This cover closes an opening 409 × 176 mm, with 12 mm corners, in the side of a cast-iron electrical cabinet with 230 V inside, and seals on a foam gasket that is pressed from 3 to 2 mm. Seen from outside, with the opening's centre as datum, it carries a 0.7 kg air service unit on two M4 screws at (−77.5, 18) and (10.5, 18), the unit's axis standing 38 mm off the cover; grommets for 20 mm holes sit at (−158.5, −6), (91.5, −6) and (−158.5, 34), and an M5 earth terminal is needed inside at (151.5, −51). Neighbouring covers begin 36 mm beyond the opening's ends, a tray runs 20 mm above it, the hall has oil mist, and 300 are needed a year.

A flat sheet is enough, because the cabinet's frame backs it all round and the air unit loads it with only 0.7 × 9.81 × 0.038 = 0.26 N·m. I use 2 mm DC01, laser-cut and powder-coated.

It laps the opening by 16 mm on every side, which makes it 441 × 208 mm. That stays 20 mm from the next covers and 4 mm under the tray. Six M5 screws pass through 5.5 mm holes in the middle of the lap, 8 mm from the edge, so they press the gasket between the opening and the rim.

An M4 thread would get fewer than three turns in 2 mm of sheet. The air unit's two holes are therefore 5.4 mm, for self-clinching nuts. A 5 mm hole takes a clinched earth stud, which needs no loose head outside. Three 20 mm holes take the grommets. All holes are cut in the same laser pass as the outline.

The model, in CadQuery:

```python
"""Air cover, drawn in its place on the cast beam whose inside is the cabinet.

The opening's centre is at y = -488.5, z = -154. The outer face is x = -124 and looks toward -x;
seen from there, right is -y and up is +z.
"""

import cadquery as cq

BOTH = (-1, 1)
GASKET = 2
HALF = 120
BELLY = -300
COVER = (-709, -268)
COVER_TOP, COVER_RISE, COVER_SHEET, COVER_LAP = -50, 42, 2, 16
COVER_X = -HALF - GASKET  # their inner face
AIR_UNIT, AIR_HOLES = (-455, -160), ((-125, 0), (125, 0), (-125, 40))  # hose in, hose out, exhaust valve's cable
EARTH_STUD = (-640, -205)
EARTH_HOLE = 5
GROMMET_HOLE = 20
CLEARANCE = {5: 5.5}
CLINCH = {4: 5.4}  # self-clinching nuts: the sheet's hole


def cover_screw_points(near, far):
    inset = COVER_LAP / 2
    bottom = BELLY + COVER_RISE
    along = (near + 0.25 * (far - near), near + 0.75 * (far - near))
    return [*[(y, COVER_TOP - inset) for y in along], *[(y, bottom + inset) for y in along],
            *[(y, (COVER_TOP + bottom) / 2) for y in (near + inset, far - inset)]]


def on_air_unit(points):
    """The air unit's points as y and z on the cover."""
    return [(AIR_UNIT[0] - x, AIR_UNIT[1] + y) for x, y in points]


near, far = COVER
bottom = BELLY + COVER_RISE

cover = (
    cq.Workplane("YZ", origin=(COVER_X - COVER_SHEET, 0, 0))
    .moveTo((near + far) / 2, (COVER_TOP + bottom) / 2)
    .rect(far - near, COVER_TOP - bottom)
    .extrude(COVER_SHEET)
    .edges("|X")
    .fillet(8)
)

holes = (
    cq.Workplane("YZ", origin=(COVER_X - COVER_SHEET, 0, 0))
    # cover screws
    .pushPoints(cover_screw_points(near, far))
    .circle(CLEARANCE[5] / 2)
    .extrude(COVER_SHEET)
    # earth stud
    .pushPoints([EARTH_STUD])
    .circle(EARTH_HOLE / 2)
    .extrude(COVER_SHEET)
    # the air unit's self-clinching nuts
    .pushPoints(on_air_unit([(side * 44, 24) for side in BOTH]))
    .circle(CLINCH[4] / 2)
    .extrude(COVER_SHEET)
    # grommets
    .pushPoints(on_air_unit(AIR_HOLES))
    .circle(GROMMET_HOLE / 2)
    .extrude(COVER_SHEET)
)

result = cover.cut(holes)
```
